Two long M3 screws pass through each boom of a VTOL drone and hold its tail. The part described here sits under their heads, on the boom's outer side.

- Datum: the boom's axis; x along it, from the aircraft's datum; y outward.
- Boom: 22 mm outside diameter, 1 mm wall.
- Screws at x = -496 and -536, along y. Inside the boom each runs through a 5 mm sleeve that ends flush with the tube and must take the clamping force.
- Between the screws the boom has an open slot, 16 x 9 mm, centred on x = -516, which must be covered against rain and fingers.
- Heads: 5.5 mm across, 3 mm high. They shouldn't catch on clothing.
- It may stand out 20 mm from the axis at most.
- The tail's landing load on each boom is 8 N.
- 200 a year, for left and right booms.

At 200 a year and a few grams each, this is a small piece to sinter in PA12 among the larger ones, with no tool of its own.

Its inner face is a 22 mm hollow that seats on the tube, so the screws can't turn it. It is 74 mm long and 13 mm high, which covers the 16 x 9 mm slot with material to spare all round. The outer face lies 15.5 mm from the axis and its edges are rounded by 2 mm.

Each head sinks into a 6 mm recess. The recess stops 12.7 mm from the axis, leaving 1.7 mm of nylon between head and boom; the head then stands only 0.2 mm proud. The clamping force passes through that short thickness mostly into the sleeve's end, which spares the thin tube.

The pad is symmetrical above and below, so one shape serves both booms.

The part in build123d (millimetres):

```python
"""Tail pad."""

from build123d import *

ADD = Mode.ADD
CUT = Mode.SUBTRACT
X, Y, Z = Vector(1, 0, 0), Vector(0, 1, 0), Vector(0, 0, 1)
PLAY = 0.3
M3_CLEAR, M3_WELL = 3.4, 6.6
TAIL_SCREWS = (-496, -536)
SLEEVE_D = 5
TAIL_PAD_X = (-556, -482)
TAIL_PAD_H = 13
TAIL_PAD_OUT = 15.5
TAIL_SCREW_OUT = 12.7
BOOM_D = 22
FRONT = dict(at=(290, -6), tube_end=-62, lug=-1, half=20, wall_y=7, case=(-28, 7.5), case_w=15, screws=((-31.5, 4.5), (-31.5, -4.5), (11, 0)), screw_d=2.5,
             lead_y=-6, window=(-52, -26), reach=21.5, bend=(-14, 6), motor_x=-22, motor_circle=25, disc=17, arm=45, stops=((20, 204), (11.5, -43.5)),
             range=(-5, 90))  # FRONT and REAR are the joints at the boom's ends; here only "at" and "tube_end" count, which place the ends of the tube
REAR = dict(at=(-718, 5), tube_end=-42, lug=1, half=18, wall_y=6, case=(-16, 7), case_w=12, screws=((-19, 4), (-19, -4), (10, 0)), screw_d=2,
            lead_y=-9, window=(-33, -16), reach=-18.5, bend=(-6, 6), motor_x=0, motor_circle=19, disc=15, arm=0, stops=((11.5, -133.5), (11.5, 43.5)), range=(0, 90))
BOOM_X = (REAR["at"][0] - REAR["tube_end"], FRONT["at"][0] + FRONT["tube_end"])


def frame(origin, way, across=None):
    """A place with its z along way."""
    return Location(Plane(origin, x_dir=across, z_dir=way))


def boss(start, way, d, length, mode=ADD, at=Location()):
    with Locations(at * frame(start, way)):
        Cylinder(d / 2, length, align=(Align.CENTER, Align.CENTER, Align.MIN), mode=mode)


def hole(start, way, d, depth, at=Location()):
    boss(start, way, d, depth, CUT, at)


def outline(corners):
    """A face through corners (u, v) or (u, v, radius)."""
    area = sum(a[0] * b[1] - b[0] * a[1] for a, b in zip(corners, corners[1:] + corners[:1]))
    face = Face(Wire.make_polygon([c[:2] for c in (corners if area > 0 else corners[::-1])]))
    for c in corners:
        if len(c) > 2:
            face = face.fillet_2d(c[2], [face.vertices().sort_by_distance((*c[:2], 0))[0]])
    return face


def plate(us, vs, radius):
    return outline([(us[0], vs[0], radius), (us[1], vs[0], radius), (us[1], vs[1], radius), (us[0], vs[1], radius)])


def prism(face, axis, span, mode=ADD, at=Location()):
    """Extrudes a face drawn in (y, z), (x, z) or (x, y) along "x", "y" or "z"."""
    plane, way = {"x": (Plane.YZ, X), "y": (Plane.XZ, Y), "z": (Plane.XY, Z)}[axis]
    start = at * Pos(way * min(span)) * Location(plane) * face
    extrude(start, amount=abs(span[1] - span[0]), dir=turned(at, way), mode=mode)


def turned(place, way):
    return (place * Pos(way)).position - place.position


def around(middle, size):
    return (middle - size / 2, middle + size / 2)


with BuildPart() as pad:
    prism(plate(TAIL_PAD_X, around(0, TAIL_PAD_H), 4), "y", (8, TAIL_PAD_OUT))
    fillet(pad.faces().sort_by(Axis.Y)[-1].edges(), 2)
    hole((BOOM_X[0], 0, 0), X, BOOM_D, 300)
    for x in TAIL_SCREWS:
        hole((x, 0, 0), Y, M3_CLEAR, 20)
        hole((x, 0, 0), Y, SLEEVE_D + PLAY, BOOM_D / 2)
        hole((x, TAIL_SCREW_OUT, 0), Y, M3_WELL - 0.6, 10)

result = pad.part
```
